Four of these arms join the rotors of a 1.3 kg camera drone to its body, and the drone also stands on them. With x measured from the craft's centre and z from the ground, the root sits between two plates whose inner faces are at z 62 and 76, held by M3 screws at x 46, 6 mm either side of the centre line, and located by a 4 mm hole in the upper plate at x 40; at x 230 a motor with a 33 mm base, a 12 mm pilot and four M3 threads on a 25 mm circle sits at z 57, its 40 mm bell turns from z 60 up, and its three 1.8 mm leads with an 11.1 × 5.2 mm plug run back to the body. The rotor pulls up with 10 N at up to 7,200 rpm, a hard landing puts 31 N on the ground contact and 2.8 N·m on the root, and 8,000 are needed a year for dry outdoor use.

At 8,000 a year one moulding can be beam, motor pad and foot together. PA6-GF30 gives stiffness and toughness for landings.

The beam is a channel open below, about 23 mm wide and 14 mm deep at the root, 12.5 mm deep near the motor, with 2.6 mm walls. The leads and plug lie inside it. An open channel is soft in twist, so eight diagonal braces cross it, and notches in seven of them hold the leads. Shallow cells in the back and flanks, and holes in the back, take out material between ribs.

The root has a 3.9 mm peg, and 4 mm holes, 6 mm deep, for brass inserts above and below, since screws that dealers undo would wear threads in nylon. The pad has a 2 mm floor with bosses at the four screws and a ring round the pilot.

The foot is a pierced blade, tapering from 4.2 to 3.2 mm, and touches the ground at x 212 to 217, almost under the motor. Slides form the flanks and the foot's holes.

The part in build123d (millimetres):

```python
"""Arm."""

import functools
import math
from build123d import *

REACH = 230  # centre to motor axis
ROOT_LOW, ROOT_TOP = 62, 76  # the arm roots lie between the two centre plates
PLATE = 2
DRAFT, SHUT_OFF = 1, 3  # SHUT_OFF: the lean of a window's edge, where the mould's halves shut on each other
INSIDE_ROUND, RIB_ROUND = 1, 0.5  # in the corners between moulded walls, and at the roots of ribs
M3_CLEAR = 3.4
INSERT_D = 4
INSERT_DEEP = 6
ARM_PLAN = [(33.5, 1.5), (43.5, 11.5), (74, 11.5), (130, 8.7), (188, 8.7), (222, 12)]  # x, half width
ARM_WALL, ARM_DECK, ARM_SWEEP, CHANNEL_SWEEP = 2.6, 1.8, 250, 40
ROOT_START, BEAM_START, BEAM_END, CHANNEL_END = 42, 74, 206, 200
TIP_TOP, BEAM_DEEP = 66, 12.5
PAD_D, PAD_LOW, PAD_TOP, PAD_FLOOR, PAD_RIM, PAD_NUB = 35, 51, 57, 2, 2.2, (5, 5.5)  # the nub at the tip: width, and how far it stands out
BELLY_LINE = [(ARM_PLAN[0][0] - 1, ROOT_TOP - 2.5), (ROOT_START - 1, ROOT_TOP - 2.5), (ROOT_START, ROOT_LOW), (BEAM_START, ROOT_LOW),
              (CHANNEL_END - 7, TIP_TOP + 1 - BEAM_DEEP), (CHANNEL_END - 1, PAD_LOW), (REACH + PAD_D, PAD_LOW)]
BACK_LINE = [(ARM_PLAN[0][0] - 1, ROOT_TOP), (BEAM_START, ROOT_TOP), (BEAM_END, TIP_TOP), (BEAM_END + 3, PAD_TOP), (REACH + PAD_D, PAD_TOP)]
ROOT_PEG, PEG_D, ROOT_PAIR, ROOT_BOSS = (40, 0), 4, (46, 6), 7.2  # locating peg and screw bosses of the root
CELL_FIRST, CELL_PITCH, CELLS, CELL_DEEP, CELL_SKEW, TRUSS_RIB = 68, 15, 9, 1.8, 4.5, 1.4
CELL_RAIL, CELL_HOLE, CELL_HOLE_AT = 2.2, 4, 0.42  # the holes lie at this share of the half width
SIDE_DEEP, SIDE_RAIL, SIDE_FIRST, SIDE_CELLS = 1, 2.4, 83, 14
BRACE, COMB_DEEP, COMB_GAP = 1.6, 2, 5.2  # diagonal braces under the deck, each with a notch that pinches the three leads
LEAD_SLOT, LEAD_SLOT_START = 11.8, 197  # lets the motor's plug through
PLUG_X = 63
PLUG_Z = 66.3
PLUG_BODY = (11.1, 5.2)
PLUG_BACK = 8
SADDLES, FIRST_COMB = (58, 72.5), (8.8, 5.8)  # two ribs carry it, and the next brace lets its leads straight through
FOOT = [(CHANNEL_END, PAD_LOW + 1, 0), (CHANNEL_END, PAD_LOW - 1, 0), (207, PAD_LOW - 2, 6), (209.5, 0, 3), (219.5, 0, 3), (241, PAD_LOW + 1, 0)]
FOOT_THICK, FOOT_ROUND, FOOT_HOLES = (3.2, 4.2), 1, [(221, 38, 8.5), (218, 23, 7)]  # x, z, d
MOUNT_CIRCLE = 25
BASE_VENT_CIRCLE = 24
PILOT_D = 12
CHAMFER = 0.3
UP, DOWN = (Align.CENTER, Align.CENTER, Align.MIN), (Align.CENTER, Align.CENTER, Align.MAX)
SIDE_VIEW = Plane(origin=(0, 0, 0), x_dir=(0, 1, 0), z_dir=(1, 0, 0))


def along(line, x):
    """The height of a broken line at x."""
    (x0, z0), (x1, z1) = next(pair for pair in zip(line, line[1:]) if x <= pair[1][0])
    return z0 + (z1 - z0) * (x - x0) / (x1 - x0)


def both_sides(half):
    """Places on the +x side, followed by their mirror images."""
    return [*half, *((-p[0], *p[1:]) for p in reversed(half) if p[0])]


def rounded(corners):
    """A face inside corners (x, y, radius)."""
    with BuildSketch(mode=Mode.PRIVATE) as sketch:
        Polygon(*(c[:2] for c in corners), align=None)
        for x, y, radius in corners:
            if radius:
                fillet(sketch.vertices().sort_by_distance((x, y, 0))[0], radius)
    return sketch.face()


ROOT_PAIRS = [(ROOT_PAIR[0], side * ROOT_PAIR[1]) for side in (1, -1)]


def arm_prism(inset=0.0):
    """The arm's plan, or what lies so far inside it, drawn up with draft."""
    with BuildPart(mode=Mode.PRIVATE) as prism:
        with BuildSketch(Plane.XY.offset(PAD_LOW - bool(inset))) as plan:
            side = [(x, w, r) for (x, w), r in zip(ARM_PLAN, (0, 0, 0, ARM_SWEEP, ARM_SWEEP, 0))]
            if inset:
                side = [(ARM_PLAN[0][0] - 3, ARM_PLAN[1][1] - inset, 0), *((x, w - inset, CHANNEL_SWEEP if x == BEAM_START else r) for x, w, r in side[2:])]
            add(rounded([*((x, -w, r) for x, w, r in side), *reversed(side)]))
            if not inset:
                with Locations((REACH, 0)):
                    Circle(PAD_D / 2)
                fillet(plan.vertices().filter_by_position(Axis.X, BEAM_END, REACH), 10)
                with Locations((REACH + PAD_D / 2, 0)):
                    SlotOverall(2 * PAD_NUB[1], PAD_NUB[0])
        extrude(amount=ROOT_TOP - PAD_LOW + 2, taper=DRAFT)
    return prism.part


def arm_profile(points):
    """A side view of the arm, drawn right across it."""
    with BuildPart(mode=Mode.PRIVATE) as slab:
        with BuildSketch(Plane.XZ):
            Polygon(*points, align=None)
        extrude(amount=PAD_D, both=True)
    return slab.part


def arm_channel(margin=0.0):
    """The room under the deck, in which the leads run."""
    roof = CELL_DEEP + ARM_DECK - margin
    start, foot = BELLY_LINE[0][0] - 1, CHANNEL_END - 0.2
    end = foot - (along(BACK_LINE, foot) - roof - PAD_LOW + 1) * math.tan(math.radians(SHUT_OFF))
    with BuildPart(mode=Mode.PRIVATE) as channel:
        add(arm_prism(ARM_WALL - margin))
        add(arm_profile([(start, PAD_LOW - 1), (foot, PAD_LOW - 1), (end, along(BACK_LINE, end) - roof), (BEAM_START, ROOT_TOP - roof),
                         (PLUG_X - PLUG_BACK, ROOT_TOP - roof), (PLUG_X - PLUG_BACK - 3, BELLY_LINE[0][1] + margin), (start, BELLY_LINE[0][1] + margin)]), mode=Mode.INTERSECT)
        if not margin:
            roof_edges = [edge for face in channel.faces() if face.normal_at().Z > 0.5 for edge in face.edges()]
            fillet([edge for edge in roof_edges if abs(edge.center().Y) > 1], INSIDE_ROUND)
    return channel.part


def arm_brace(x, side, gap, deep):
    """One diagonal from wall to wall, which passes between the two holes at x."""
    ends = [Vector(x + way * CELL_PITCH / 2, way * side * (along(ARM_PLAN, x + way * CELL_PITCH / 2) - ARM_WALL)) for way in (-1, 1)]
    span, low = ends[1] - ends[0], along(BELLY_LINE, ends[1].X + 1) - 0.1
    slant = math.atan2(abs(span.Y), span.X)
    notch = (gap + BRACE * math.cos(slant)) / math.sin(slant)
    with BuildPart(mode=Mode.PRIVATE) as brace:
        foot = Plane((ends[0] + ends[1]) / 2 + (0, 0, low), span, (0, 0, 1))
        with BuildSketch(Plane(foot.origin, foot.y_dir, span)):
            Polygon(*both_sides([(BRACE / 2, 0), (BRACE / 2 + (ROOT_TOP - low) * math.tan(math.radians(DRAFT / 2)), ROOT_TOP - low)]), align=None)
        extrude(amount=span.length / 2 + 0.9, both=True)
        deck = [(at, along(BACK_LINE[1:], at) - CELL_DEEP - ARM_DECK) for at in (x - CELL_PITCH, x + CELL_PITCH)]  # its root is rounded into the deck
        add(arm_profile([*deck, *((at, ROOT_TOP + 1) for at, _ in reversed(deck))]))
        fillet(brace.edges(Select.NEW).sort_by(SortBy.LENGTH)[-2:], RIB_ROUND)
        with BuildSketch(foot):
            Rectangle(notch + 0.2, 4 * BRACE)
        extrude(amount=along(BELLY_LINE, x) + deep - low, taper=DRAFT, mode=Mode.SUBTRACT)
    return brace.part


@functools.cache
def make_arm():
    stations = [CELL_FIRST + k * CELL_PITCH for k in range(CELLS)]
    with BuildPart() as arm:
        add(arm_prism())
        add(arm_profile([*BELLY_LINE, *reversed(BACK_LINE)]), mode=Mode.INTERSECT)

        with BuildPart(mode=Mode.SUBTRACT):  # the channel, less its bosses and the braces that make it stiff in twist
            add(arm_channel())
            with BuildSketch(Plane.XY.offset(ROOT_LOW - 1)):
                for x, y in ROOT_PAIRS:
                    with Locations((x, y + math.copysign(ROOT_BOSS / 2, y))):
                        SlotCenterToCenter(ROOT_BOSS, ROOT_BOSS, rotation=90)
            extrude(amount=ROOT_TOP - ROOT_LOW + 1, taper=-DRAFT / 2, mode=Mode.SUBTRACT)
            for k, x in enumerate(stations[1:]):
                add(arm_brace(x, (-1) ** k, *((COMB_GAP, COMB_DEEP) if k else FIRST_COMB)), mode=Mode.SUBTRACT)
            with BuildPart(mode=Mode.SUBTRACT):
                with BuildSketch(Plane.XY.offset(ROOT_LOW + 1)):
                    with Locations(*((x, 0) for x in SADDLES)):
                        Rectangle(BRACE, PAD_D)
                extrude(amount=ROOT_TOP - ROOT_LOW, taper=-DRAFT / 2)
                with BuildSketch(Plane.XY.offset(PLUG_Z + PLUG_BODY[1] / 2)):
                    Rectangle(REACH, PLUG_BODY[0] + 0.1)
                extrude(amount=ROOT_LOW - ROOT_TOP, taper=-DRAFT, mode=Mode.SUBTRACT)
        with Locations((*ROOT_PEG, ROOT_TOP)):
            Cylinder(PEG_D / 2 - 0.05, PLATE - 0.2, align=UP)
        chamfer(arm.edges().sort_by(Axis.Z)[-1], CHAMFER)
        with Locations(*((*spot, ROOT_TOP) for spot in ROOT_PAIRS)):
            Cylinder(INSERT_D / 2, INSERT_DEEP, align=DOWN, mode=Mode.SUBTRACT)
        with Locations(*((*spot, ROOT_LOW) for spot in ROOT_PAIRS)):
            Cylinder(INSERT_D / 2, INSERT_DEEP, align=UP, mode=Mode.SUBTRACT)

        with BuildPart(mode=Mode.SUBTRACT):  # herringbone cells in the back
            with BuildSketch(Plane.XY.offset(PAD_TOP)):
                for x in stations:
                    for side in (1, -1):
                        first, last = x - (CELL_PITCH - TRUSS_RIB) / 2, x + (CELL_PITCH - TRUSS_RIB) / 2
                        inner = [(end - CELL_SKEW / 2, side * TRUSS_RIB / 2, 0.8) for end in (first, last)]
                        outer = [(end + CELL_SKEW / 2, side * (along(ARM_PLAN, end) - CELL_RAIL), 0.8) for end in (last, first)]
                        add(rounded([*inner, *outer][::side]))
            extrude(amount=ROOT_TOP - PAD_TOP)
            add(arm_profile([*((x, z - CELL_DEEP) for x, z in BACK_LINE[:3]), (BEAM_END, ROOT_TOP + 1), (BACK_LINE[0][0], ROOT_TOP + 1)]), mode=Mode.INTERSECT)
        with Locations(*((x, side * CELL_HOLE_AT * along(ARM_PLAN, x), along(BACK_LINE, x) - CELL_DEEP) for x in stations for side in (1, -1))):
            Cylinder(CELL_HOLE / 2, 2 * (ARM_DECK + INSIDE_ROUND), mode=Mode.SUBTRACT)

        with BuildPart(mode=Mode.SUBTRACT):  # zigzag truss in both flanks
            with BuildSketch(Plane.XZ):
                for k in range(SIDE_CELLS):
                    x, half = SIDE_FIRST + k * CELL_PITCH / 2, CELL_PITCH / 2 - 1.3
                    rails = [lambda at: along(BELLY_LINE, at) + SIDE_RAIL, lambda at: along(BACK_LINE, at) - SIDE_RAIL][::(-1) ** k]
                    add(rounded([(x - half, rails[0](x - half), 0.6), (x + half, rails[0](x + half), 0.6), (x, rails[1](x), 0.6)][::(-1) ** k]))
            extrude(amount=PAD_D / 2, both=True)
            add(arm_prism(SIDE_DEEP), mode=Mode.SUBTRACT)

        with BuildSketch(Plane.XY.offset(PAD_LOW + PAD_FLOOR)):  # the pad is cored out round its four bosses and the pilot ring
            with Locations((REACH, 0)):
                Circle(PAD_D / 2 - PAD_RIM)
            with Locations((BEAM_END + 3.5, 0)):
                Rectangle(10, 15, align=(Align.MIN, Align.CENTER))
            with Locations((LEAD_SLOT_START, 0)):
                Rectangle(BEAM_END + 5 - LEAD_SLOT_START, LEAD_SLOT, align=(Align.MIN, Align.CENTER))
            with Locations((REACH, 0)):
                with PolarLocations(MOUNT_CIRCLE / 2 + 3, 4, 45):
                    SlotCenterToCenter(6, 6.6, mode=Mode.SUBTRACT)
                Circle(PILOT_D / 2 + 1.7, mode=Mode.SUBTRACT)
                Circle(PILOT_D / 2 + 0.1)
        for floor in list(arm.pending_faces):
            extrude(floor, amount=TIP_TOP - PAD_LOW, dir=(0, 0, 1), taper=-DRAFT / 2, mode=Mode.SUBTRACT)
        with Locations((REACH, 0, PAD_LOW)):
            with PolarLocations(MOUNT_CIRCLE / 2, 4, 45):
                Cylinder(M3_CLEAR / 2, PAD_TOP - PAD_LOW, align=UP, mode=Mode.SUBTRACT)
            with PolarLocations(BASE_VENT_CIRCLE / 2 - 0.5, 2, 90):
                Cylinder(2.5, PAD_FLOOR, align=UP, mode=Mode.SUBTRACT)

        with BuildPart() as foot:  # the pierced foot, with rounded edges
            with BuildSketch(Plane.XZ):
                add(rounded(FOOT))
                for x, z, d in FOOT_HOLES:
                    with Locations((x, z)):
                        Circle(d / 2, mode=Mode.SUBTRACT)
            extrude(amount=FOOT_THICK[1], both=True)
            with BuildSketch(SIDE_VIEW):
                Polygon(*both_sides([(FOOT_THICK[0] / 2, -1), (FOOT_THICK[1] / 2, FOOT[0][1])]), align=None)
            extrude(amount=REACH + PAD_D, mode=Mode.INTERSECT)
            fillet(foot.edges().group_by(Axis.Z)[0].filter_by(Axis.X), FOOT_ROUND)
    return arm.part


result = make_arm()
```
